A red tail lamp under a delivery robot's floor must be seen from behind and survive spray, grit and the odd kick. The light is an LED strip of 250 × 5 × 2 mm, stuck flat on the floor's underside, which is the datum; its lead goes up through the floor 30 mm from the strip's middle. Behind it the body's tail panel reaches less than 3 mm below the datum, and its edge is 7.5 mm from the strip's centre line. The floor itself ends 5.5 mm behind that line, and its slots for the battery hatch begin 5.7 mm ahead of it. We need 1,000 lenses a year.

The lens must pass light, take knocks and keep water off the strip. Polycarbonate does all three, and injection moulding gives the hollow shape in one shot, already coloured red. It must be a grade that scatters light: the LEDs shine downward and are hidden by the tail panel, so from behind only a lens that glows itself is seen. Clear red plastic would not do.

It is a long cap of 260 × 11 mm, 10 mm deep. The depth matters: some 7 mm show below the tail panel, so the light is visible from behind. Half the width is 5.5 mm, which leaves 2 mm to the panel's edge. It can't be wider: the rim is flush with the floor's rear edge and clears the hatch's slots by 0.2 mm.

Inside, 256.4 × 7.4 mm clears the strip all round, and the 8 mm hollow keeps the face 6 mm from the LEDs, so that their points blend. The sides are 1.8 mm and the face is 2 mm thick. Sides and hollow taper by 1° for the mould, and the outer edges are rounded by 1.5 mm. The flat rim is bonded to the floor, which seals the strip without screws.

The part in FreeCAD (millimetres):

```python
"""Tail lens, drawn upside down: its rim lies on the floor's underside at z = 0, and z points down from there."""

import math

import FreeCAD as App
import Part
from FreeCAD import Vector

TAIL_LAMP_L = 260
TAIL_LAMP_W = 11
TAIL_LAMP_H = 10


def rounded(w, h, r, z=0):
    x, y = w / 2, h / 2
    cx, cy = x - r, y - r
    d = r * math.sqrt(0.5)
    return Part.Wire([
        Part.LineSegment(Vector(-cx, -y, z), Vector(cx, -y, z)).toShape(),
        Part.Arc(Vector(cx, -y, z), Vector(cx + d, -cy - d, z), Vector(x, -cy, z)).toShape(),
        Part.LineSegment(Vector(x, -cy, z), Vector(x, cy, z)).toShape(),
        Part.Arc(Vector(x, cy, z), Vector(cx + d, cy + d, z), Vector(cx, y, z)).toShape(),
        Part.LineSegment(Vector(cx, y, z), Vector(-cx, y, z)).toShape(),
        Part.Arc(Vector(-cx, y, z), Vector(-cx - d, cy + d, z), Vector(-x, cy, z)).toShape(),
        Part.LineSegment(Vector(-x, cy, z), Vector(-x, -cy, z)).toShape(),
        Part.Arc(Vector(-x, -cy, z), Vector(-cx - d, -cy - d, z), Vector(-cx, -y, z)).toShape(),
    ])


def tapered(w, h, r, height, taper):
    inset = height * math.tan(math.radians(taper))
    top = rounded(w - 2 * inset, h - 2 * inset, r - inset, height)
    return Part.makeLoft([rounded(w, h, r), top], True, True)


def lens(length, width, height):
    p = tapered(length, width, 3, height, taper=1)
    p = p.makeFillet(1.5, [e for e in p.Edges if e.CenterOfMass.z > height - 0.001])
    return p.cut(tapered(length - 3.6, width - 3.6, 1.2, height - 2, taper=1))


def make_tail_lens():
    return lens(TAIL_LAMP_L, TAIL_LAMP_W, TAIL_LAMP_H)


result = make_tail_lens()
Part.show(result)
```
